A child's robot needs a battery door underneath. EN IEC 62115 wants a tool to open it and screws that stay on it. It is opened perhaps once a year and carries a 46 g pack plus the light push of a foam strip.

Datum: mid-width of the case, y rearward from the drive axis, z up.

- The door closes an opening 52 mm wide, from y = -82.2 to -66.4, against a face at z = -13.5. The case is 55.8 wide.
- At the front wall (y = -83.9 to -82.4) are two windows, 8.4 wide and 1.4 high, just under that face, at x = ±16.
- Behind, at (±21, -59), are M2.5 threads 4 mm deep. The screws are 10 mm long with a 1.8 mm waist, threaded over the last 3.8 mm. A springy washer, 4.4 mm across, retains each.
- Another housing starts at y = -51.9. The pack's three-wire lead must reach a socket there, 9.9 wide, its underside at z = -19.9.

50,000 a year.

Tongues in front and screws behind need only two screws. The lid is moulded in ABS, a 2 mm plate with two tongues 8 mm wide and 1.2 mm thick. It slides 2 mm forward to enter them, so I end the plate 2.2 mm short of the housing behind.

Each screw stands in a tower that reaches 6 mm below the joint. The head bears on a 1.6 mm seat, and the washer is pressed into the bore above it. Unscrewed, the screw drops until its thread meets the washer: 6.2 - 1.6 - 0.3 = 4.3 mm. That clears the 4 mm thread in the case, and the screw stays on the lid.

The lead leaves the bay downward. A sloping duct, 11.9 mm wide inside and moulded into the plate, takes it back to the socket and shields it from fingers and floor. The duct is open to the rear, where it faces the socket.

The part in CadQuery (millimetres):

```python
"""Battery lid. A plate under the bay: two tongues in front, a tower for each captive screw behind, and a duct for the battery's lead."""

import math
import cadquery as cq

PITCH = 8
DRAFT = 0.6  # degrees, on all deep walls
SLOPE = math.tan(math.radians(DRAFT))
UNIT_W = 55.8
UNIT_FRONT, BASE_FRONT, UNIT_REAR = -83.9, -51.9, 19.9
UNIT_BOTTOM = -27.9
TRAY_Z = -13.5  # the face that the lid closes against
WALL = 1.5
RUN = 0.2  # play at the lid's front and rear edges, and of the screws in their seats
BOARD_T = 1.2
BOARD_REAR = 28
BOARD_AT = (0, UNIT_REAR - WALL - 0.4 - BOARD_REAR, UNIT_BOTTOM + 6.8)
BATTERY_SOCKET = (9.9, 11.5, 6.1)
BAY_L = 16.2
BAY_REAR = UNIT_FRONT + WALL + BAY_L
BATTERY_Y = BAY_REAR - BAY_L / 2
LID_T = 2
LID_SCREWS = [(x * 21, -59) for x in (-1, 1)]
LID_SCREW_D = 2.5
LID_TOWER, LID_SEAT = 6, 1.6
LID_WASHER = (2.1, 4.4, 0.3)  # bore, outside and thickness: it springs over a screw's thread, and then keeps the screw in its tower
TONGUES, TONGUE_W, TONGUE_T = (-16, 16), 8, 1.2
LID_SLIDE = 2


def rib(x0, x1, y0, y1, top, foot):
    """A wall with these sizes at its top, drafted up to its foot."""
    return (
        cq.Workplane("XY", origin=((x0 + x1) / 2, (y0 + y1) / 2, top))
        .rect(abs(x1 - x0), abs(y1 - y0))
        .extrude(foot - top, taper=-DRAFT)
    )


def pillar(spots, d, top, foot):
    """Round bosses, d across at their top and drafted toward their foot."""
    height = foot - top
    cone = cq.Solid.makeCone(d / 2, d / 2 + SLOPE * height, height)
    return cq.Workplane("XY", origin=(0, 0, top)).pushPoints(spots).eachpoint(lambda loc: cone.moved(loc))


front, rear, under_side = UNIT_FRONT + WALL + RUN, BASE_FRONT - LID_SLIDE - RUN, TRAY_Z - LID_T
half, floor = BATTERY_SOCKET[0] / 2 + 1, BOARD_AT[2] + BOARD_T - 0.4

lid = (
    cq.Workplane("XY", origin=(0, (front + rear) / 2, under_side))
    .box(UNIT_W - 1, rear - front, LID_T, centered=(True, True, False))
    .edges("|Z")
    .fillet(2)
)

tongue = [
    (front + 1, TRAY_Z),
    (UNIT_FRONT + 0.1, TRAY_Z),
    (UNIT_FRONT + 0.1, TRAY_Z - TONGUE_T + 0.3),
    (UNIT_FRONT + 0.5, TRAY_Z - TONGUE_T),
    (front + 1, TRAY_Z - TONGUE_T),
]
for x in TONGUES:
    lid = lid.union(cq.Workplane("YZ", origin=(x, 0, 0)).polyline(tongue).close().extrude(TONGUE_W / 2, both=True))

lid = lid.union(pillar(LID_SCREWS, 7.4, TRAY_Z - LID_TOWER, under_side))
lid = lid.cut(pillar(LID_SCREWS, LID_WASHER[1] - 0.04, TRAY_Z - LID_TOWER + LID_SEAT, TRAY_Z))
lid = lid.cut(
    cq.Workplane("XY", origin=(0, 0, TRAY_Z - LID_TOWER))
    .pushPoints(LID_SCREWS)
    .circle((LID_SCREW_D + RUN) / 2)
    .extrude(LID_SEAT)
)


def duct(wall, top, end):
    ramp = [
        (BATTERY_Y - 2 - wall, top),
        (BATTERY_Y - 1.9 - wall, under_side - 1 - wall),
        (BATTERY_Y + 12 - wall / 4, floor - wall),
        (end, floor - wall),
        (end, top),
    ]
    return (
        cq.Workplane("YZ")
        .polyline(ramp)
        .close()
        .extrude(PITCH, both=True)
        .intersect(rib(-half - wall, half + wall, front, 0, floor - wall, TRAY_Z))
    )


lid = lid.union(duct(WALL, under_side, rear)).cut(duct(0, TRAY_Z, rear + 1))

result = lid
```
